This tube is the outer half of a telescoping crossbar that holds a walking frame open. Its datum is a nearly upright 8 mm pivot tube on a bolt at one end, its top leaning 1.5° toward the bar's other end and 1.05° to the rear; the telescope runs 40 mm ahead of that pivot. A 19 mm tube slides inside, and when the frame is folded its end comes to 52 mm from the pivot, measured along the bar, and the domed plug in that end to 50 mm. An 8 mm lock button rises through the top at 227 mm. A plastic release collar for 22 mm tube pushes over the open mouth at 269 mm; it must not turn, and it has a barb 3.2 mm wide on its underside, 6 mm in from the mouth. The locked bar takes 315 N between its pivots when a foot snags. Low weight matters, and 50,000 are needed yearly.

The collar fixes the outside at 22 mm and the sliding tube wants a little air, so a 1.2 mm wall with a 19.6 mm bore suits both. In 6061-T6 it is light and strong enough: the lock button bears with 315 / (8 × 1.2) = 33 MPa, and the 40 mm offset bends the tube with 12.6 Nm, also 33 MPa.

The inner tube can't follow a bend. The one bend, 55° at a radius of 45 mm, therefore starts 51 mm from the pivot, just beyond the point the inner tube reaches. Only the dome of its plug enters the bend, by 1.6 mm, where the bore has strayed a mere 1.6² / (2 × 45) = 0.03 mm. The tube runs 18 mm past the pivot hole.

The bend stretches the outer side by 11 / 45 = 24%, and 6061-T6 breaks at about 10%. The tube is therefore bent over a mandrel in the softer T4 temper, then aged to T6. Even T4 breaks at about 22%, so the bending machine must also push the tube into the bend: if that moves the unstretched line 2 mm outward, the stretch falls to 9 / 47 = 19%. Trial bends must still show that the outer side doesn't crack and the inner side doesn't wrinkle.

The lock hole is 8.2 mm and goes through the upper wall only. A 5 mm hole in the underside, 6 mm from the mouth, takes the collar's barb and keeps its tongue over the button. All holes are drilled in one jig after bending and ageing, since the distance from pivot to lock decides where the frame locks. Anodising comes last.

The model, in CadQuery:

```python
"""Outer bar. The origin lies on the telescope's axis, in the middle of the frame; the pivot is at x = 237.3, y = 40. y points to the rear, z up."""

from math import asin, cos, radians, sin, tan
import cadquery as cq

WIDTH = 468
LEAN, SPLAY, TOE = 6, 1.5, 2            # legs fore and aft; legs outward; sides open past parallel
WALL = 1.2                              # all aluminium tube
OUTER_D = 22
OUTER_BEND = 45
PIVOT_AT, DROP = 76, 35                 # along the handrail; down the bolt
CRANK, CRANK_ANGLE, TAIL = 40, 55, 18   # the bar lies ahead of its pivots, so that a folded rear leg clears it
LOCK_AT = 10                            # right of the middle
MOUTH = -42
CLOSE_HOLE = 8.2                        # guides the lock button, or turns on the pivot tube
SNAP_D, SNAP_AT = 5, 6
HINGE = cq.Location((WIDTH / 2, 0, 0), (0, 1, 0), -SPLAY)
SIDE = HINGE * cq.Location((0, 0, 0), (0, 0, 1), -TOE) * cq.Location((0, 0, 0), (1, 0, 0), LEAN)
PIVOT = cq.Location((0, PIVOT_AT, 0), (1, 0, 0), -LEAN)      # the bolt is parallel to the hinge, so that the crossbar can swing
EYE_X = (SIDE * PIVOT * cq.Location((0, 0, -DROP))).toTuple()[0][0]
CRANK_RISE = asin(tan(radians(SPLAY)) / tan(radians(CRANK_ANGLE)))      # sets the cranks square to the bolts

# A pivot hole of the crossbar: x along the crank, z along the bolt
crank = cq.Vector(cos(radians(CRANK_ANGLE)), sin(radians(CRANK_ANGLE)), 0)
bolt = cq.Vector(-tan(radians(SPLAY)), sin(CRANK_RISE), cos(CRANK_RISE))
eye = cq.Plane(origin=(EYE_X, CRANK, 0), xDir=crank, normal=bolt)

mouth_x = LOCK_AT + MOUTH
corner_x = EYE_X - CRANK / tan(radians(CRANK_ANGLE))
setback = OUTER_BEND * tan(radians(CRANK_ANGLE / 2))         # from the corner to each end of the bend

crank_path = (
    cq.Workplane("XY")
    .moveTo(mouth_x, 0)
    .lineTo(corner_x - setback, 0)
    .tangentArcPoint((corner_x + setback * crank.x, setback * crank.y), relative=False)
    .lineTo(EYE_X + TAIL * crank.x, CRANK + TAIL * crank.y)
    .wire()
)

tube = (
    cq.Workplane("YZ", origin=(mouth_x, 0, 0))
    .circle(OUTER_D / 2)
    .circle(OUTER_D / 2 - WALL)
    .sweep(crank_path)
)

eye_hole = cq.Workplane(eye).circle(CLOSE_HOLE / 2).extrude(OUTER_D, both=True)
lock_hole = cq.Workplane("XY").moveTo(LOCK_AT, 0).circle(CLOSE_HOLE / 2).extrude(OUTER_D)
snap_hole = cq.Workplane("XY").moveTo(mouth_x + SNAP_AT, 0).circle(SNAP_D / 2).extrude(-OUTER_D)

result = tube.cut(eye_hole).cut(lock_hole).cut(snap_hole)
```
